A transfer cart's trucks run out onto pairs of steel rails on a hall floor. This part lies in the floor under both rails and holds them at the right height and spacing while the concrete is poured and afterwards.

- The slab is 200 mm deep. The part stands on its bed, and the rails' undersides lie 200 mm above that bed.
- The rails are 50 mm wide, with centres 460 mm apart, and cross the part at right angles.
- One wheel can press down with 30 kN right above it. Grout also supports the rails along their length.
- Up to 1,200 mm is free across the track.
- It stays in damp concrete for good.
- 120 are needed a year.

The part sets a height and ties two rails together, so it needs a foot, an upright and little else. A 200 × 100 × 10 angle in S235 has both. The 100 mm leg lies on the bed and keeps it standing before the pour. The 200 mm leg reaches the rails' undersides, and its edge comes flush with the floor, where the rails are welded on.

If the grout gave no help at all, 30 kN on 50 × 10 mm of edge would be 60 MPa, a quarter of the yield stress. That takes the whole thickness. The edge is drawn square, but a rolled angle's is rounded on the inner side by about 7.5 mm. The 2.5 mm left flat would see 240 MPa, just over yield, so the weld must fill that hollow across each rail's full 50 mm. The concrete on both sides keeps the upright from buckling.

The rails cover 510 mm across the track. At 1,000 mm long, the sleeper leaves 490 mm more to grip the slab. It is a plain saw cut with no holes, painted after the rails are welded on.

CAD program (OpenSCAD, mm):

```openscad
// Sleeper.

$fn = 96;

STATION_H = 50;
SLEEPER_L = 1000;
SLEEPER_W = 100;
SLEEPER_WALL = 10;
DECK_UNDER = 225;
TRACK_H = 25;
TRACK_TOP = DECK_UNDER + TRACK_H;

w = SLEEPER_W;
h = TRACK_TOP - STATION_H;
wall = SLEEPER_WALL;
length = SLEEPER_L;

rotate([90, 0, 0])
    linear_extrude(height = length, center = true)
        polygon([[0, 0], [w, 0], [w, wall], [wall, wall], [wall, h], [0, h]]);
```
